This frame sits inside the lower skin of a drone's right tail panel and holds one control servo and the cover below it; a stalled servo twists it with 1.2 N m. From the hinge line, with X aft, Y from the servo's arm toward its case, and Z up, the case fills X -62 to -32, Y 4.5 to 38.5 and Z ±5, with lugs 7.1 x 8 x 1.5 mm at X -65.5 and -28.5, Y 14, Z 0, for 2.2 mm screws from below, and its arm swings ±25° about X -54 within Y ±4. The skin is 0.95 mm thick with its outer face 8 to 10 mm below the hinge line, its opening runs from X -74.4 to -19.6 and Y -15.4 to 43.4, the flush cover has 2.2 mm screws at X -70 and -24, Y -11 and 39, and we need 200 frames a year.

The servo and the cover both come in from below, so everything they need is gathered in one piece bonded round the opening.

A plate 1.5 mm thick follows the skin's inside and reaches 3 mm past the cover's outline for the bond. The part inside the opening is the cover's ledge. Four bosses of 5.4 mm stand on it with 1.74 mm holes, into which the cover's screws cut their own thread.

A cut-out passes the servo's case with 0.2 mm at its front and rear. The lugs have only 0.15 mm to the ends of their pockets, so the case never bears against the frame, and the lugs and their screws carry the whole load. A second one, 12 mm wide, clears the arm.

Each lug enters a pocket and stops against a block 5 mm thick. The lugs are 37 mm apart, so 1.2 N m becomes 1.2 / 0.037 = 32 N, up on one and down on the other. The pushrod, on a 16 mm arm, also pushes the servo along X with up to 1.2 / (0.016 x cos 25°) = 83 N. Even if one lug's end took all of it, it would press its pocket with 83 / (8 x 1.5) = 7 MPa, against some 45 MPa that PA12 stands. As the arm is 14 mm beside the lugs, the push also turns them sideways with 83 x 14 / 37 = 31 N each, which their screws hold. A 6.5 mm screw engages the block by 5 mm.

Sintered PA12 makes the curved ledge, pockets and bosses together, without tooling.

The model, in FreeCAD:

```python
"""Right tail servo frame."""

import math
import FreeCAD as App
import Part
from FreeCAD import Vector

TAIL_FOIL = (0.14, 0)               # thickness and camber
EDGE = 0.6                          # half of a trailing edge
WING_SKIN = 0.95
BOND = 0.08                         # glue line
HINGE_CHORD = 0.72
TAIL_CHORD = 142
SERVO_X, SERVO_Y, SERVO_T = (-62, -32), (4.5, 38.5), 10       # thin wing servo
SERVO_LUGS = [(-65.5, 14), (-28.5, 14)]
COVER_X, COVER_Y = (-74, -20), (-15, 43)
COVER_SCREWS = [(x, y) for x in (-70, -24) for y in (-11, 39)]


def foil(s, face, thickness, camber):
    """Height of a four-digit aerofoil off its chord, at the share s of it."""
    half = 5 * thickness * (0.2969 * s ** 0.5 - 0.126 * s - 0.3516 * s ** 2 + 0.2843 * s ** 3 - 0.1036 * s ** 4)
    return half + face * camber * 5.5 * s * (1 - s) * (1 - 0.6 * s)


def tail(s, y, face):
    """Surface of a tail panel, laid level, with the hinge line at x = 0."""
    return Vector((s - HINGE_CHORD) * TAIL_CHORD, y, face * (TAIL_CHORD * foil(s, face, *TAIL_FOIL) + EDGE * s * s))


def under(turn, y, face, depth):
    """The point at a depth under a surface; turn runs from 0 at the nose to 1 at the trailing edge."""
    def at(t):
        t = min(max(t, 0), 1)
        return tail(0.46 * (1 - math.cos(math.pi * t)) + 0.08 * t * t, y, face)

    normal = (at(turn + 0.001) - at(turn - 0.001)).cross(Vector(0, 1, 0)).normalize() * face
    return at(turn) - normal * depth


def contour(y, face, depth, rim):
    """Points of one face of a section at a depth under the surface, as far as it stands rim off the seam."""
    ends = []
    for out in (0, 1):
        inside = 0.5
        for _ in range(20):
            mid = (out + inside) / 2
            if face * under(mid, y, face, depth).z > rim:
                inside = mid
            else:
                out = mid
        ends.append(out)
    return [under(ends[0] + (ends[1] - ends[0]) * k / 24, y, face, depth) for k in range(25)]


def spot(x, y, face):
    """The point of a surface over (x, y) and the direction outward there."""
    def at(u):
        return tail(u / TAIL_CHORD + HINGE_CHORD, y, face)

    along = at(x + 0.5) - at(x - 0.5)
    return at(x), along.cross(Vector(0, 1, 0)).normalize() * face


def curve(points):
    spline = Part.BSplineCurve()
    spline.interpolate(Points=points, Parameters=[float(k) for k in range(len(points))])
    return spline.toShape()


def full_section(y, depth):
    upper, lower = (contour(y, face, depth, 0.6) for face in (1, -1))
    return Part.Wire([
        curve(upper),
        Part.makeLine(upper[-1], lower[-1]),
        curve(lower[::-1]),
        Part.makeLine(lower[0], upper[0]),
    ])


def panel(y0, y1, depth):
    """A stretch of tail, solid up to a depth under its surface."""
    return Part.Face(full_section(y0, depth)).extrude(Vector(0, y1 - y0, 0))


def block(xs, ys, zs):
    return Part.makeBox(*(abs(b - a) for a, b in (xs, ys, zs)), Vector(min(xs), min(ys), min(zs)))


def wider(span, by):
    return span[0] - by, span[1] + by


def about(middle, size):
    return middle - size / 2, middle + size / 2


def cover_outline(grow, depth):
    """The rounded outline of the cover, as a plate below z = 0."""
    plate = block(wider(COVER_X, grow), wider(COVER_Y, grow), (-depth, 0))
    corners = [e for e in plate.Edges if e.BoundBox.ZLength > depth / 2]
    return plate.makeFillet(4 + grow, corners)


def servo_frame():
    """Bonded inside the lower skin: a ledge and four bosses for the cover, and two seats for the servo's lugs."""
    seats = [spot(x, y, -1) for x, y in COVER_SCREWS]

    frame = cover_outline(3, 20).cut(panel(-70, 70, WING_SKIN + 1.6))
    bosses = [Part.makeCylinder(2.7, 7, point, outward * -1) for point, outward in seats]
    lugs = [block(about(x, 11.5), about(y, 13), (-20, SERVO_T / 2 + 0.8)) for x, y in SERVO_LUGS]
    frame = frame.multiFuse(bosses + lugs).removeSplitter()
    frame = frame.common(panel(-70, 70, WING_SKIN + BOND))

    frame = frame.cut(block(wider(SERVO_X, 0.2), (0, SERVO_Y[1] + 1), (-25, 10)))
    frame = frame.cut(block((SERVO_X[0] - 4, SERVO_X[1]), (-6, 6), (-25, 10)))
    for x, y in SERVO_LUGS:
        frame = frame.cut(block(about(x, 7.4), about(y, 8.4), (-25, 0.75)))

    for point, outward in seats + [(Vector(x, y, 0), Vector(0, 0, 1)) for x, y in SERVO_LUGS]:
        frame = frame.cut(Part.makeCylinder(0.87, 16, point - outward * 8, outward))
    return frame.removeSplitter()


result = servo_frame()
Part.show(result)
```
